We need the two long members of a welded frame that hangs a brick clamp from a robot wrist. Datum: mid-length, on the member's centreline.

- Below, a 40 mm wide cross member is welded on at 360 each side. Up to 550 N hangs from each.
- On top, a plate reaching 120 each side of the middle joins it to the wrist.
- Nothing may stand past 380 from the middle, including a 3 mm closing cap at each end.
- Two threaded bosses, 12 in diameter and 10 long, are welded into the top at x = -298 and -196. They must end flush, since rails lie over them.
- A 12 mm sleeve for a through screw is welded in at x = 177, 10 off the centreline, flush top and bottom.

Indoors, in brick dust. 24 a year.

Each end is a cantilever: 550 N acts 240 mm out from the plate's edge, which makes 132 N m. A 50 × 60 tube with a 3 mm wall, stood on its narrow side, has a section modulus of about 10,000 mm³, so the stress is only 13 MPa. The section is chosen for stiffness and for flat faces to weld to. S235 tube welds without trouble, and sawing to 754 mm leaves room for the two caps within 760.

The boss and sleeve holes are 12.2 mm, an easy fit for 12. Each is countersunk to 16 mm at the surface, so that the weld fills the countersink and can be dressed flush under the rails. The sleeve's hole is repeated in the underside. Its countersink ends 18 mm off the centreline, just inside the flat, which runs to 19 before the corner radius starts.

The model, in FreeCAD:

```python
"""Long tube."""

import FreeCAD as App
import Part
from FreeCAD import Vector

TUBE_R = 6
CAP_T = 3
FRAME_L = 760
LONG_W, LONG_H = 50, 60
LONG_WALL = 3
TUBE_BOSS_D = 12
TUBE_BOSS_PLAY = 0.2
WELD_SINK = 16
VALVE_RAIL_X, VALVE_RAIL_Y = 177, 10
BOX_X = -247
BOX_RAIL_SPAN = 102
BOX_RAIL_XS = [BOX_X - BOX_RAIL_SPAN / 2, BOX_X + BOX_RAIL_SPAN / 2]
LONG_TUBE_HOLES = [*[(x, 0) for x in BOX_RAIL_XS], (VALVE_RAIL_X, VALVE_RAIL_Y)]


def rounded_bar(length, width, height, radius):
    bar = Part.makeBox(length, width, height, Vector(-length / 2, -width / 2, -height / 2))
    return bar.makeFillet(radius, [e for e in bar.Edges if e.Length > max(width, height) + 1])


def countersunk_hole(position, direction):
    sink = WELD_SINK / 2
    drill = Part.makeCylinder(hole, 2 * LONG_WALL, position, direction)
    # 90 degree countersink
    return drill.fuse(Part.makeCone(sink, hole, sink - hole, position, direction))


hole = (TUBE_BOSS_D + TUBE_BOSS_PLAY) / 2
length = FRAME_L - 2 * CAP_T
tube = rounded_bar(length, LONG_W, LONG_H, TUBE_R)
tube = tube.cut(rounded_bar(length, LONG_W - 2 * LONG_WALL, LONG_H - 2 * LONG_WALL, TUBE_R - LONG_WALL))

# the weld fills the countersink and is dressed flush
for x, y in LONG_TUBE_HOLES:
    tube = tube.cut(countersunk_hole(Vector(x, y, LONG_H / 2), Vector(0, 0, -1)))
tube = tube.cut(countersunk_hole(Vector(VALVE_RAIL_X, VALVE_RAIL_Y, -LONG_H / 2), Vector(0, 0, 1)))

result = tube
Part.show(result)
```
